Two cranks, one on each side of a mower, raise its cutting deck, each with its own actuator. This member ties them so that the deck stays level even if one actuator stands still.

- The cranks are 6 mm steel plates with their inner faces 444 mm apart. The member is welded into both, and their holes can be cut to suit. The deck's lugs move past only 2 mm outside the cranks, so neither the member nor its welds may stand out there.
- It runs straight across, ahead of the engine, in a free space of 40 mm diameter.
- With one actuator stopped, the other pulls 1500 N on a 120 mm lever: 180 N m.
- Under that, one crank may turn no more than 1.5 degrees against the other.
- It gets wet and is zinc-plated together with the cranks.
- 300 a year.

Twist sets the size here, not strength. A round tube is the best section for it, and S235 is as stiff as any stronger steel.

I take 30 mm outside with a 4 mm wall. On torsion alone, 180 N m over the 444 mm between the cranks twists it by 1.0 degree, at 48 MPa. The same tube with a 1.5 mm wall would reach 2.1 degrees and miss the limit. It stays well inside the 40 mm space.

The tube is sawn 456 mm long, so it passes through both plates and ends flush with their outer faces. It is welded with a fillet round it on each plate's inner face. The outer faces get no weld, as a bead on the flush ends would stand out toward the deck's lugs. Its ends stay open, so plating fluid drains and no vent hole is needed. There is no machining.

The part in build123d (millimetres):

```python
"""Crank tube. It makes the two cranks one, so that their actuators share the load and keep in step."""

from build123d import *

LINK = 6
CRANK_Y = 222
LIFT_TUBE_D = 30
LIFT_TUBE_WALL = 4


def round_tube(diameter, wall):
    with BuildSketch() as section:
        Circle(diameter / 2)
        Circle(diameter / 2 - wall, mode=Mode.SUBTRACT)
    return section.sketch


CRANK_TUBE_Y = CRANK_Y + LINK

with BuildPart() as piece:
    extrude(round_tube(LIFT_TUBE_D, LIFT_TUBE_WALL), amount=CRANK_TUBE_Y, both=True)

result = piece.part
```
